A drone's parachute bay needs a cover that stays shut in flight and leaves completely when released. Measured forward of the wing's trailing edge (y), from the centre line (x) and above the chord plane (z), the bay runs from y = 135 to 394 and is 196 mm wide, in a curved deck supplied as a surface. At the centre line a notch 20 mm wide takes its rear edge back to y = 130. Two 2 mm hinge pins lie at y = 116, z = 62 and reach inward from x = ±104 to ±98. A latch arm 8 mm wide and 19 mm long, which reaches 15 mm from its axis, turns about y = 338, x = 0, with its underside at z = 100.3; it points sideways when shut and forward when open. Harness cords of 3 mm leave at both sides at y = 324 and over the front edge at x = -85. The packed bag reaches z = 71. Suction is about 25 N, plus a pilot chute's spring, to which the cover is tethered. Yearly need: 100.

The cover has to follow a doubly curved deck and carry a hinge, a latch seat and a tether eye. Printed PA12 gives all of that in one piece, with no mould for 100 a year.

It is a 1.3 mm shell, 210 x 271 mm, lying 0.15 mm above the deck and overlapping the bay by 6 to 7 mm, but the notch in its rear edge by only 1 mm. Three notches let the harness cords out. So thin a sheet would lift at its edges, so three cross ribs, 2 mm thick and up to 8 mm deep, stiffen it. They stop at z = 72, above the bag.

The hinge forks have 2.3 mm slots that are open aft. While the latch is shut its hub keeps the forks on the pins. Once the cover has swung back it can slide off and fly clear.

The latch arm bears on a raised boss at z = 100. The keyhole through it is 11 mm wide and longer than the arm, because the cover moves back as it lifts.

The model, in FreeCAD:

```python
"""Parachute lid."""

import math

import FreeCAD as App
import Part
from FreeCAD import Vector

DRAFT = math.tan(math.radians(4))
RUN, SKIRT = 60, 4  # the straight run that ends each section; how far a room reaches past the chord plane
TOP = 1
ROW_STEP = 29
BODY_ROWS = [
    (750, -19, (142, 116, 126, 56, 24), (150, 122, 104, 66, 60)),
    (738, -18, (140, 115, 126, 54, 21), (148, 120, 102, 65, 59)),
    (702, -16, (130, 112, 124, 45, 7), (138, 112, 94, 56, 45)),
    (638, -12, (116, 104, 112, 36, 3), (118, 94, 76, 41, 27)),
    (576, -8, (100, 90, 82, 27, 2), (94, 70, 56, 26, 12)),
    (522, -4, (86, 75, 54, 18, 1.6), (72, 48, 40, 14, 4)),
    (474, -1, (77, 65, 38, 10.5, 1.6), (61, 40, 31, 7.5, 1.6)),
    (453, 3, (73, 61, 33, 6.5, 1.6), (59, 39, 29, 5, 1.6)),
]
LID_GAP, LID_WALL = 0.15, 1.3
LID_HALF = 105
LID_Y = (129, 400)
LID_AXIS_Y = 116
LID_AXIS_Z = 62
LID_FORK, LID_EYE = 2.3, (45, 362)  # the eye under it is tied to the pilot chute
LID_LUG = (97, 103.7)
LID_RIB, LID_RIBS = (2, 8), {235: 188, 314: 188, 382: 156}  # cross ribs under it: thickness and depth; place and length
LID_RIB_Z = 72  # their ends run out above the parachute's bag
LATCH_Y = 338
LATCH_ARM = (11, 8, 3)
LATCH_SEAT = 100
KEYHOLE = (LATCH_ARM[0] + 2, LATCH_ARM[1] + 3)  # longer than the arm, as the lid swings back while it lifts
BRIDLE_Y = 324


def flat_row(row, side):
    return (row[0], row[1], *row[2 if side == TOP else 3])


def body_row(x, side):
    """The body's row at x, on a cubic B-spline across the span."""
    rows = [flat_row(r, side) for r in BODY_ROWS]
    for _ in range(3):
        rows.append(tuple(2 * b - a for a, b in zip(*rows[-2:])))
    k, t = divmod(abs(x) / ROW_STEP, 1)
    weights = ((1 - t) ** 3, 3 * t**3 - 6 * t * t + 4, -3 * t**3 + 3 * t * t + 3 * t + 1, t**3)
    return [sum(w * rows[abs(int(k) + j - 1)][i] for j, w in enumerate(weights)) / 6 for i in range(7)]


def row_point(row, s, run=RUN):
    """(y, height) on a row: s runs from 0 at the leading edge to 1 where the straight run begins, and to 2 at the tail."""
    lead, trail, a0, a1, a2, shoulder, tail = row
    if s > 1:
        return trail + run * (2 - s), tail + (shoulder - tail) * (2 - s)
    chord, u = lead - trail - run, s * s
    a3 = shoulder + (shoulder / 2 + chord * (shoulder - tail) / run) / 4
    z = s * sum(math.comb(4, i) * a * u**i * (1 - u) ** (4 - i) for i, a in enumerate((a0, a1, a2, a3, shoulder)))
    return lead - chord * u - DRAFT * z * (1 - u) ** 4, z


def skin_point(x, s, side):
    """(y, height) of the outer skin."""
    return row_point(body_row(x, side), s)


def inset_point(x, s, side, inset):
    """The same point, moved within its section to lie inset under the skin."""
    here = Vector(x, *skin_point(x, s, side))
    along = Vector(x, *skin_point(x, s + 1e-4, side)) - here
    across = Vector(x + 0.01, *skin_point(x + 0.01, s, side)) - here
    along.normalize()
    across.normalize()
    normal = along.cross(across)
    normal.normalize()
    reach = inset / (normal.y**2 + normal.z**2)
    return here.y - normal.y * reach, here.z - normal.z * reach


def half_section(x, side, inset):
    """The outline of one half at x: nose curve, straight run, rounded corner and drafted tail wall."""
    def at(*points):
        return [Vector(x, p.x, side * p.y) for p in points]

    def toward(p, q, distance):
        step = q - p
        step.normalize()
        return p + step * distance

    count = 16
    curve = [Vector(*inset_point(x, (k / count) ** 1.25, side, inset)) for k in range(count + 1)]
    trail, tail = skin_point(x, 2, side)
    shoulder, end = curve[-1], Vector(*inset_point(x, 2, side, inset))
    corner = end + (shoulder - end) * ((trail + inset + DRAFT * tail - end.x) / (shoulder.x - end.x))
    foot = Vector(trail + inset - DRAFT * SKIRT, -SKIRT)
    radius = 14 * tail / (tail + 26 + 5 * inset)
    start, stop = toward(corner, shoulder, radius), toward(corner, foot, radius)
    rim = [stop, foot, Vector(curve[0].x + DRAFT * SKIRT, -SKIRT), curve[0]]

    nose = Part.BSplineCurve()
    nose.interpolate(Points=at(*curve), Parameters=[float(k) for k in range(count + 1)], Tolerance=1e-6)
    bend = Part.BezierCurve()
    bend.setPoles(at(start, corner, stop))
    return Part.Wire([
        nose.toShape(),
        Part.LineSegment(*at(shoulder, start)).toShape(),
        bend.toShape(),
        *(Part.LineSegment(*at(a, b)).toShape() for a, b in zip(rim, rim[1:])),
    ])


def skin_z(x, y, side=TOP):
    """The z of the skin over (x, y)."""
    curve = sorted(skin_point(x, s, side) for s in [k / 120 for k in range(121)] + [2])
    (y0, z0), (y1, z1) = next((a, b) for a, b in zip(curve, curve[1:]) if b[0] >= y)
    return side * (z0 + (z1 - z0) * (y - y0) / (y1 - y0))


def skin_plane(x, y, side=TOP):
    """The placement that touches the skin over (x, y), its z pointing out."""
    across = Vector(2, 0, skin_z(x + 1, y, side) - skin_z(x - 1, y, side))
    along = Vector(0, 2, skin_z(x, y + 1, side) - skin_z(x, y - 1, side))
    normal = across.cross(along) * side
    return App.Placement(Vector(x, y, skin_z(x, y, side)), App.Rotation(along, normal.cross(along), normal, "ZXY"))


def body_form(side, inset):
    """One half of the centre body as a solid: the room inset under its skin, which runs past the seams."""
    count = 15
    sections = [half_section(k * ROW_STEP / 2, side, inset) for k in range(-count, count + 1)]
    return Part.makeLoft(sections, True, False, False, 8)


def window(x, y, width, length, radius):
    """A rounded opening, seen along z."""
    box = Part.makeBox(width, length, 100, Vector(x - width / 2, y - length / 2, 20))
    return box.makeFillet(radius, [e for e in box.Edges if e.BoundBox.ZLength > 50])


def lug(sx):
    """A forked lug on one side of the lid."""
    def at(y, z):
        return Vector(sx * LID_LUG[0], LID_AXIS_Y + y, LID_AXIS_Z + z)

    radius, half = 3.6, LID_FORK / 2
    lip = -math.sqrt(radius**2 - half**2)
    diagonal = radius * math.sqrt(0.5)
    front = LID_Y[0] - LID_AXIS_Y
    outline = Part.Wire([
        # open aft; the latch's hub keeps it on the pin
        Part.LineSegment(at(lip, -half), at(0, -half)).toShape(),
        Part.Arc(at(0, -half), at(half, 0), at(0, half)).toShape(),
        Part.LineSegment(at(0, half), at(lip, half)).toShape(),
        Part.Arc(at(lip, half), at(-diagonal, diagonal), at(0, radius)).toShape(),
        Part.LineSegment(at(0, radius), at(front, 5)).toShape(),
        Part.LineSegment(at(front, 5), at(front + 12, 4)).toShape(),
        Part.LineSegment(at(front + 12, 4), at(front + 12, -radius)).toShape(),
        Part.LineSegment(at(front + 12, -radius), at(0, -radius)).toShape(),
        Part.Arc(at(0, -radius), at(-diagonal, -diagonal), at(lip, -half)).toShape(),
    ])
    return Part.Face(outline).extrude(Vector(sx * (LID_LUG[1] - LID_LUG[0]), 0, 0))


underside = body_form(TOP, -LID_GAP)
middle = body_form(TOP, -LID_GAP - 0.3)  # within the cover's wall
outside = body_form(TOP, -LID_GAP - LID_WALL)

outline = window(0, sum(LID_Y) / 2, 2 * LID_HALF, LID_Y[1] - LID_Y[0], 3)
notches = [  # the bridle comes out at three notches
    Part.makeBox(32, 6, 100, Vector(-LID_HALF - 16, BRIDLE_Y - 3, 20)),
    Part.makeBox(32, 6, 100, Vector(LID_HALF - 16, BRIDLE_Y - 3, 20)),
    Part.makeBox(9, 30, 100, Vector(-LID_HALF + 20 - 4.5, LID_Y[1] - 15, 20)),
]
for notch in notches:
    outline = outline.cut(notch)
cover = outline.common(outside).cut(underside)

boss = Part.makeCylinder(KEYHOLE[0] + KEYHOLE[1] / 2 + 2, 10, Vector(0, LATCH_Y, LATCH_SEAT - 10))
fittings = [shape.cut(middle) for shape in (lug(-1), lug(1), boss)]

ribs = []  # they keep its edges down against the suction and the pilot chute's spring
rib_floor = underside.translated(Vector(0, 0, -LID_RIB[1]))
for y, length in LID_RIBS.items():
    rib = Part.makeBox(length, LID_RIB[0], 40, Vector(-length / 2, y - LID_RIB[0] / 2, LID_RIB_Z))
    ribs.append(rib.common(middle).cut(rib_floor))

eye = Part.makeBox(10, 4, 9, Vector(-5, -2, -9))
eye = eye.cut(Part.makeCylinder(4 / 2, 6, Vector(0, -3, -4.5), Vector(0, 1, 0)))
eye_place = skin_plane(*LID_EYE) * App.Placement(Vector(0, 0, LID_GAP + 0.5), App.Rotation())
eye = eye.transformed(eye_place.toMatrix())

r, y0, y1 = KEYHOLE[1] / 2, LATCH_Y, LATCH_Y + KEYHOLE[0]
keyhole = Part.Face(Part.Wire([
    Part.LineSegment(Vector(r, y0, LATCH_SEAT), Vector(r, y1, LATCH_SEAT)).toShape(),
    Part.Arc(Vector(r, y1, LATCH_SEAT), Vector(0, y1 + r, LATCH_SEAT), Vector(-r, y1, LATCH_SEAT)).toShape(),
    Part.LineSegment(Vector(-r, y1, LATCH_SEAT), Vector(-r, y0, LATCH_SEAT)).toShape(),
    Part.Arc(Vector(-r, y0, LATCH_SEAT), Vector(0, y0 - r, LATCH_SEAT), Vector(r, y0, LATCH_SEAT)).toShape(),
])).extrude(Vector(0, 0, -20))

lid = cover
for shape in [*fittings, *ribs, eye]:
    lid = lid.fuse(shape)
lid = lid.cut(keyhole).removeSplitter()

result = lid
Part.show(result)
```
